A removable cast lid, 118 by 228 mm with 10 mm corners, closes the connection box of a painting robot, and this part seals the joint against solvent vapour outside and purge air at up to 0.04 MPa inside. Measured from the lid's centre, the box's opening is 80.6 by 190.6 mm with corners of about 11 mm, and six M5 screws stand at ±50 mm across and at 0 and ±105 mm along; the box's face is milled flat all round, while the lid presses on a rim 8 mm wide and on a 16 mm boss at each screw. The lid comes off for service, and 400 seals are needed a year.

The joint is flat and sees solvent vapour, so a flat gasket of fluororubber suits it, cut from 1 mm sheet. This rubber resists hydrocarbons such as xylene, but ketones and esters, which many paints and thinners hold, swell it. Only its thin outer edge meets their vapour; look at it whenever the lid is off, and renew it if it has swollen or gone soft. At 400 a year a moulded seal would need a tool for no gain. The screws squeeze it by a fifth, to 0.8 mm.

The frame measures 117 by 227 mm, 0.5 mm inside the lid's edge all round. Its opening is 82 by 192 mm with 12 mm corners, which keeps it 0.7 mm back from the box's mouth, so no rubber hangs into the opening.

That makes the frame 17.5 mm wide, more than the lid's 8 mm rim needs. The width lets it lie flat while the lid goes on, and leaves room for the screws without ears: each 5.5 mm hole has at least 5.3 mm of rubber outside it and 6.25 mm inside.

The model, in CadQuery:

```python
"""Box lid gasket, as cut, lying on z = 0. The origin is on the robot's first axis, not at the lid's centre, which lies at x = -273, y = 0; the lid's long side runs along y."""

import cadquery as cq

GASKET = 1
CLEAR = {2.5: 2.9, 3: 3.4, 4: 4.5, 5: 5.5, 6: 6.6, 8: 9, 10: 11, 16: 18}


def grid(us, vs):
    return [(u, v) for u in us for v in vs]


def oblong(u0, u1, v0, v1, r, inset=0):
    """A gasket-thick plate with rounded corners, set in by inset."""
    return (
        cq.Workplane("XY")
        .center((u0 + u1) / 2, (v0 + v1) / 2)
        .rect(u1 - u0 - 2 * inset, v1 - v0 - 2 * inset)
        .extrude(GASKET)
        .edges("|Z")
        .fillet(r - inset)
    )


LID = (-332, -214, -114, 114, 10)
LID_SCREWS = grid((-323, -223), (-105, 0, 105))
LID_MOUTH = (-314, -232, -96, 96, 12)
m = 5
inset = 0.5

screws = cq.Workplane("XY").pushPoints(LID_SCREWS).circle(CLEAR[m] / 2).extrude(GASKET)

result = oblong(*LID, inset=inset).cut(oblong(*LID_MOUTH)).cut(screws)
```
